On a polisher's carrier head, turning at up to 120 rpm, a ring floats round a fixed housing, and slurry of pH 2 to 11 at up to 50 °C must not fall into the gap between them. Heights are from the housing's shoulder: its neck, 62 mm in diameter with a 6 mm fillet at its foot, rises to a clamped 84 mm flange, whose clamps begin at 38 mm; round the gap the floating ring has a weir, 117 mm outside and 8 mm high, and beyond it a flat top at 0 mm. The ring moves 1 mm down and 2 mm up and must touch nothing, screws on a 183 mm circle must stay reachable from above, and the cover must go on over the flange in one piece; 30 a year, with less than €3,000 of tooling.

A closed cover can pass an 84 mm flange and then grip a 62 mm neck only if it stretches. Silicone does: the 60.8 mm bore opens by 84 / 60.8, or 38%, and closes again. It also withstands the slurry. The shape is round and plain, so a simple two-part mould presses it.

The hub grips the neck over 12 mm, starting where the fillet ends. From there a roof about 2.5 mm thick falls outward by about 6° and sheds the liquid past the weir. At its edge, 126 mm across, a skirt hangs down to 4 mm above the ring's top, 4 mm lower than the weir's crest, so spray finds no straight way in.

The skirt clears the weir by 2 mm all round. When the ring rises by 2 mm, 2 mm remain under the hem and about 2.7 mm over the weir. The screws lie well outside the roof.

The part in CadQuery (millimetres):

```python
"""Head umbrella. Stretched over the flange, it grips the housing's neck, and sheds what falls on the head outside the weir. It touches nothing that floats. Here z = 0 lies 55 below the housing's shoulder."""

import cadquery as cq

SQUEEZE = 0.3
DISC_ZS = (42.2, 55)
NECK_R = 31
UMBRELLA_R, UMBRELLA_T, UMBRELLA_HUB_R, UMBRELLA_ZS = 63, 2.5, 35, (59, 70, 73)  # hem, eave and top


def rims(body, *heights):
    """The circular edges of a turned body at the given heights."""
    return body.edges("%CIRCLE").filter(lambda e: any(abs(e.Center().z - z) < 0.01 for z in heights))


r, t, hub, (hem, eave, top), bore, foot = UMBRELLA_R, UMBRELLA_T, UMBRELLA_HUB_R, UMBRELLA_ZS, NECK_R - 2 * SQUEEZE, DISC_ZS[1] + 6
part = (
    cq.Workplane("XZ")
    .polyline([(bore, foot), (hub - 0.5, foot), (hub, top - t), (r - t - 0.3, eave - t), (r - t, hem), (r, hem), (r - 0.3, eave), (hub, top), (bore, top)])
    .close()
    .revolve(360, (0, 0, 0), (0, 1, 0))
)
part = rims(part, top - t, eave - t).fillet(1)
part = rims(part, eave).fillet(2)

result = part
```
